A vacuum machine's cabinet needs a fixed closing panel low at its rear, where all the water lines leave.

Datum: the lower right corner of the opening, seen from behind; x runs left, z up, in mm.

- Opening: 370 wide between two 60 mm steel posts with 5 mm walls, which may be tapped. A rail lies below z 0. The welded frame may stray a little.
- Neighbouring panels take the far half of each post.
- Two G1/2 bulkhead nipples: x 65 and 155, z 258.
- Three M20 bulkhead unions: x 245 and 315 at z 258; x 280 at z 165.
- A lift-off cover stands on the panel's top at z 335. Its 9 mm pin, with a 14 mm collar, enters at x 185.5, 11.5 in front of the posts' rear faces. It brings half of 19 kg, about 95 N.
- Indoors, with occasional drips; the panel must be earthed through the frame.
- 20 a year.

The panel has to close a welded opening, hold five water fittings and carry one foot of a cover. Sheet steel does all three: 1.5 mm DC01, laser cut, folded at two edges and powder coated against drips.

The flat sheet laps 29 mm on to each post, inside the 30 mm that is its share. The top and bottom flanges are 364 mm long, so they enter the 370 mm opening with 3 mm to spare at each end. Four 7 mm holes take M5 screws and let them shift 1 mm each way. Screws with serrated flanges cut through the paint and earth the panel.

The top flange is 45 mm deep and forms the shelf for the cover. Its 10 mm hole takes the 9 mm pin, and the 14 mm collar rests on the rim.

The fittings' holes are 21.4 and 20.4 mm, 0.4 mm over their threads. All are cut in the same laser run as the outline, so they need no drilling.

The part in build123d (millimetres):

```python
"""Water panel. The origin is the middle of its outer face, at the brief's x 185, z 169; seen from behind, x runs right, y up and z toward the viewer.
The constants give places in the cabinet, where the brief's datum lies at x 1825, z 165."""

from build123d import *

def grid(xs, ys):
    return [(x, y) for x in xs for y in ys]


def pair(half):
    return (-half, half)


def row(count, pitch):
    return [(k - (count - 1) / 2) * pitch for k in range(count)]


UP = (0, 0, 1)
DOWN = (0, 0, -1)
RIGHT = (1, 0, 0)
REAR = (0, 1, 0)
UNDER = (Align.CENTER, Align.CENTER, Align.MAX)
G12 = (20.96, 1.814)
SHEET, BEND_R = 1.5, 1.5  # the panels' cut edges are to be broken 0.3 by hand before the powder coat
WIDTH = 2650
SILL_Z = 105
ROOF_Z = 2045
ROOF_T = 2
FRAME_TOP = ROOF_Z - ROOF_T
SKIN_Z = (FRAME_TOP + SILL_Z) / 2
POST = 60
DIVIDE_X = 2225  # posts between the chamber bay and the electrical bay
LONG_BAY, SHORT_BAY = (POST, DIVIDE_X - POST / 2), (DIVIDE_X + POST / 2, WIDTH - POST)
BEAM_H = 160
BEAM_TOP = SILL_Z + BEAM_H
PUMP_DECK_T = 8
PANEL_PLAY, PANEL_LAP, LAP_SCREW, LAP_HOLE = 3, 29, 18, 7  # pans and fixed panels lap on to the frame, so its openings may stray; the screws from their edges
COVER_TUBE = 20  # frames the side covers from behind
COVER_GAP = 3
REAR_PINS = pair(350)
PIN_IN, PIN_HOLE = SHEET + COVER_TUBE / 2, 10
SERVICE_Z, STUB_XS = (SILL_Z + POST + PANEL_PLAY, 500), (690, 1795)  # three panels between short posts; the middle one comes off for the pump
MAINS_ZS = (SERVICE_Z[0], SKIN_Z - PANEL_PLAY / 2), (SKIN_Z + PANEL_PLAY / 2, FRAME_TOP - POST - PANEL_PLAY)  # two fixed panels behind the electrical bay
SERVICE_W = LONG_BAY[1] - LONG_BAY[0]
PANEL_DEEP, SERVICE_SCREW_ZS, MAINS_SCREW_ZS = 45, (210, 460), (330, 910, 1240, 1820)
SERVICE_BAYS = zip([LONG_BAY[0]] + [x + POST / 2 for x in STUB_XS], [x - POST / 2 for x in STUB_XS] + [LONG_BAY[1]])
FIXED_PANELS = {**{name: (bay, SERVICE_Z, SERVICE_SCREW_ZS) for name, bay in zip(("Gas panel", "Pump panel", "Water panel"), SERVICE_BAYS)},
                "Mains panel": (SHORT_BAY, MAINS_ZS[0], MAINS_SCREW_ZS[:2]), "Switch panel": (SHORT_BAY, MAINS_ZS[1], MAINS_SCREW_ZS[2:])}
REAR_COVER_W = (SERVICE_W - 3 * COVER_GAP) / 2
REAR_COVER_XS = [sum(LONG_BAY) / 2 + u for u in row(2, REAR_COVER_W + COVER_GAP)]
PUMP_Z = BEAM_TOP + PUMP_DECK_T
EXHAUST_RISE = 150
EXHAUST_Z = PUMP_Z + EXHAUST_RISE
WATER_XS = [1890, 1980]
TUBE_UNION, TUBE_PORTS = 20, [(2140, EXHAUST_Z), (2070, EXHAUST_Z), (2105, 330)]  # M20 x 1.5 bulkheads: the pump's water in and out, and the drip tray's drain
FAN_CUT = 177


def at(x, y, z, way=UP, turn=0):
    """A place whose own z looks along way; on upright faces its own y is up."""
    x_dir = RIGHT if way in (UP, DOWN) else Vector(UP).cross(Vector(way))
    return Location(Plane((x, y, z), x_dir, way)) * Rot(0, 0, turn)


def drill(mouths, d, depth, way=UP):
    """Holes into the face that looks along way."""
    with Locations(*[at(*mouth, way) for mouth in mouths]):
        Cylinder(d / 2, depth, align=UNDER, mode=Mode.SUBTRACT)


def level(points, z):
    return [(x, y, z) for x, y in points]


def block(xs, ys, zs, mode=Mode.ADD):
    """A pad or pocket between limits."""
    with Locations(tuple(sum(span) / 2 for span in (xs, ys, zs))):
        Box(*(abs(b - a) for a, b in (xs, ys, zs)), mode=mode)


def fold(edge, depth, length, turn, thick=SHEET):
    """A flange bent toward -z at x = edge, turned about z to its side."""
    bend = max(BEND_R, thick) + thick
    with BuildPart() as flange:
        with BuildSketch(Plane.XZ.rotated((0, 0, turn))):
            with Locations((edge - bend, -bend)):
                Circle(bend)
                Circle(bend - thick, mode=Mode.SUBTRACT)
                Rectangle(bend, bend, align=Align.MIN, mode=Mode.INTERSECT)
            with Locations((edge, -bend)):
                Rectangle(thick, depth - bend, align=Align.MAX)
        extrude(amount=length / 2, both=True)
    return flange.part


def tray(wide, high, depths, thick=SHEET):
    """A sheet with its outer face on z = 0 and flanges (right, top, left, bottom; 0 for none), relieved at the corners."""
    bend = max(BEND_R, thick) + thick
    right, top, left, bottom = (size / 2 - bend * bool(depth) for size, depth in zip((wide, high) * 2, depths))
    with BuildPart() as sheet:
        block((-left, right), (-bottom, top), (-thick, 0))
        for k, depth in enumerate(depths):
            across, along = ((wide, high), (high, wide))[k % 2]
            relief = (bend + 0.5) * bool(depths[k - 1] or depths[k - 3])
            if depth:
                add(fold(across / 2, depth, along - 2 * relief, 90 * k, thick))
    return sheet.part


def lap_panel(span, high, deep, screws):
    """Laps over two members that stand span apart along x; its top and bottom flanges go in between them."""
    with BuildPart() as sheet:
        add(tray(span - 2 * PANEL_PLAY, high, (0, deep, 0, deep)))
        block(pair(span / 2 + PANEL_LAP), pair(high / 2 - BEND_R - SHEET), (-SHEET, 0))
        drill(level(grid(pair(span / 2 + LAP_SCREW), screws), 0), LAP_HOLE, SHEET)
    return sheet.part


name = "Water panel"
holes = [(G12[0] + 0.4, x, EXHAUST_Z) for x in WATER_XS] + [(TUBE_UNION + 0.4, *port) for port in TUBE_PORTS]
filter_z = None

(left, right), (low, high), screws = FIXED_PANELS[name]
wide, x0, z0 = right - left, (left + right) / 2, (low + high) / 2
with BuildPart() as panel:
    add(lap_panel(wide, high - low, PANEL_DEEP, [z - z0 for z in screws]))
    for d, x, z in holes:
        drill([(x0 - x, z - z0, 0)], d, SHEET)
    for x in map(sum, grid(REAR_COVER_XS, REAR_PINS)):
        if left < x < right:
            drill([(x0 - x, high - z0, -PIN_IN - SHEET)], PIN_HOLE, SHEET, REAR)
    if filter_z:
        with Locations((0, filter_z - z0)):
            Box(FAN_CUT, FAN_CUT, SHEET, align=UNDER, mode=Mode.SUBTRACT)

result = panel.part
```
